- One piece is to be both the camera's pivot and the servo's horn, on the driven side of a drone's tilting camera.
- Distances run outward along the tilt axis from the drone's middle.
- Camera housing: two halves with an outer side at 15 mm. They close on two parallel faces 5 mm apart, in a notch 6.6 mm wide.
- Ball bearing: 5 x 8 x 2.5, from 17.4 to 19.9. This piece must locate its inner ring on the camera's side.
- Servo: a 15-tooth spline, 3.9 over the teeth and 3.4 at the roots, starts at 21.3. The case's face is at 24.8. The shaft is tapped M2, and an M2 x 12 screw comes from inside the camera.
- Torque: 50 mNm at most. Travel: 120°, with stops 3° beyond each end.
- Needed: 2,000 a year, for outdoor use.

Making the pivot and the horn one piece leaves only two joints between servo and camera, the spline and the clamped flats, so there is little to work loose. It is turned from 7075-T6 bar, then the flats are milled and the spline is broached. The spline is blind, and teeth that ran right to a flat floor would leave the broach no room for its chips. So a 3.4 mm bore goes 4 mm deep into the outer end, 1 mm past the teeth. The servo's shaft still stops on the metal left where they end: 15 small ledges, 1.26 mm² in all. The screw is therefore tightened to only 0.1 Nm: it pulls with about 250 N and presses the ledges with 200 MPa, where the alloy yields at about 500 MPa.

A 6.5 mm collar runs from 13 to 17.4. Its first 2 mm has flats 5 mm apart for the housing to clamp. Where the flats end, the full collar bears on the housing's side; its outer end is the bearing's shoulder. The bearing's inner ring is only about 5.9 mm over, so a shoulder of the collar's full width would overhang the shield by 0.3 mm all round and could rub on it. The collar's last 0.4 mm is therefore turned down to 5.8 mm.

The 5 mm journal passes through the bearing and ends at 24.3, which leaves 0.5 mm to the servo's case. The spline is 3 mm deep in that end. Behind the end's chamfer the wall there is 0.55 mm: a tube of 5 by 3.9 has a J of 38.6 mm⁴, so 50 Nmm makes 3.2 MPa of shear.

A 2.2 mm hole lets the M2 screw draw the spline home. A 0.3 mm chamfer leads the journal into the bearing.

CAD program (CadQuery, mm):

```python
"""Drive trunnion. The servo's horn: the screw draws its spline home.

z = 0 on its inner end, 13 mm from the drone's middle; +z points outward, to the servo.
"""

import math
import cadquery as cq

TRUNNION_D, COLLAR_D, FLATS = 5, 6.5, 5
SHOULDER_D, SHOULDER_LENGTH = 5.8, 0.4  # the collar's end is turned down, so that it meets the bearing's inner ring only
TRUNNION_X = (13, 15, 17.4)  # inner end, end of the flats, bearing shoulder
DRIVE_LENGTH = 11.3  # of the driven trunnion
SPLINE_TEETH, SPLINE_D, SPLINE_ROOT_D, SPLINE_LENGTH = 15, 3.9, 3.4, 3  # A15T servo spline with an M2 horn screw
CHIP_ROOM = 1  # the bore runs this far past the spline's teeth, for the broach's chips
CAP_CLEAR = 2.2


def polar(radius, angle):
    return radius * math.cos(math.radians(angle)), radius * math.sin(math.radians(angle))


ENDS = (-1, 1)


def spline_outline():
    """The servo spline's corners."""
    return [polar((SPLINE_ROOT_D if k % 2 else SPLINE_D) / 2, 180 * k / SPLINE_TEETH) for k in range(2 * SPLINE_TEETH)]


def pin(d, z0, z1):
    """Straight pin or hole."""
    return cq.Workplane("XY", origin=(0, 0, z0)).circle(d / 2).extrude(z1 - z0)


def trunnion_blank(length):
    """Journal and collar; the camera's halves clamp the collar's two flats."""
    _, flat_end, collar = [x - TRUNNION_X[0] for x in TRUNNION_X]
    return (
        pin(COLLAR_D, 0, collar - SHOULDER_LENGTH)
        .union(pin(SHOULDER_D, 0, collar))
        .union(pin(TRUNNION_D, 0, length))
        .faces(">Z")
        .edges()
        .chamfer(0.3)
        .pushPoints([(0, way * (FLATS / 2 + COLLAR_D) / 2) for way in ENDS])
        .rect(2 * COLLAR_D, COLLAR_D - FLATS / 2)
        .cutBlind(flat_end)
    )


blank = trunnion_blank(DRIVE_LENGTH)
spline = (
    cq.Workplane("XY", origin=(0, 0, DRIVE_LENGTH))
    .polyline(spline_outline())
    .close()
    .extrude(-SPLINE_LENGTH)
)
trunnion = (
    blank
    .cut(pin(CAP_CLEAR, 0, DRIVE_LENGTH))
    .cut(spline)
    .cut(pin(SPLINE_ROOT_D, DRIVE_LENGTH - SPLINE_LENGTH - CHIP_ROOM, DRIVE_LENGTH - SPLINE_LENGTH))
)

result = trunnion
```
